A bench robot stands on a riser made of 200 mm square aluminium tube with 6 mm walls, and this part closes the tube's upper end and carries the robot's base. Measured from the waist axis at the centre, the base has four M8 screws on a 170 mm square and two 6 mm dowels, at 60 mm in front and 60 mm behind, both 88 mm to the left. The waist motor, 80 mm square and centred 124.6 mm behind the axis, must pass straight down past the part while the base stays bolted. The robot turns the joint with up to 204 N m and tilts it with up to about 300 N m. The base bears only on its outer foot and is open within 92 mm of the axis. 120 are needed a year.

The part is flat, so it is cut by laser from 12 mm 6061-T6, which welds to the tube. Twelve millimetres gives the M8 screws a thread 1.5 diameters long. Tilting pulls on each with 300 / (2 × 0.17) = 880 N, which is little for that thread.

The motor reaches to 84.6 behind the axis, while the plate ends at 100. A notch 86 wide, cut in to 81 behind the axis, clears it by 3 at each side and 3.6 in front. Its corners have a 10 mm radius.

The 120 mm hole in the middle lies where the base doesn't bear, and saves 0.37 kg. The outline is the tube's own, with 4 mm corners, so the weld can be dressed flush. The dowel holes are 5.98, to hold their pins. Threads and dowel holes are finished after welding, because the heat would shift them.

The part in CadQuery (millimetres):

```python
"""Riser top."""

import cadquery as cq

RISER = 200
RISER_R = 4
RISER_TOP_T = 12
RISER_TOP_HOLE = 120
NOTCH_X = -81
NOTCH_Y = 43
NOTCH_R = 10
BOX_X = -200
BASE_BOLTS = 170
BASE_THREAD = 8
DOWEL_SPOTS = ((60, 88), (-60, 88))
RISER_DOWEL = 5.98

motor_notch = (
    cq.Workplane("XY", origin=(BOX_X, 0, -RISER_TOP_T))
    .box(NOTCH_X - BOX_X, 2 * NOTCH_Y, RISER_TOP_T, centered=(False, True, False))
    .edges("|Z")
    .fillet(NOTCH_R)
)

result = (
    cq.Workplane("XY")
    .rect(RISER, RISER)
    .extrude(-RISER_TOP_T)
    .edges("|Z")
    .fillet(RISER_R)
    .cut(motor_notch)
    .faces(">Z")
    .workplane(origin=(0, 0, 0))
    .hole(RISER_TOP_HOLE)
    .rarray(BASE_BOLTS, BASE_BOLTS, 2, 2)
    .hole(BASE_THREAD)
    .pushPoints(DOWEL_SPOTS)
    .hole(RISER_DOWEL)
)
```
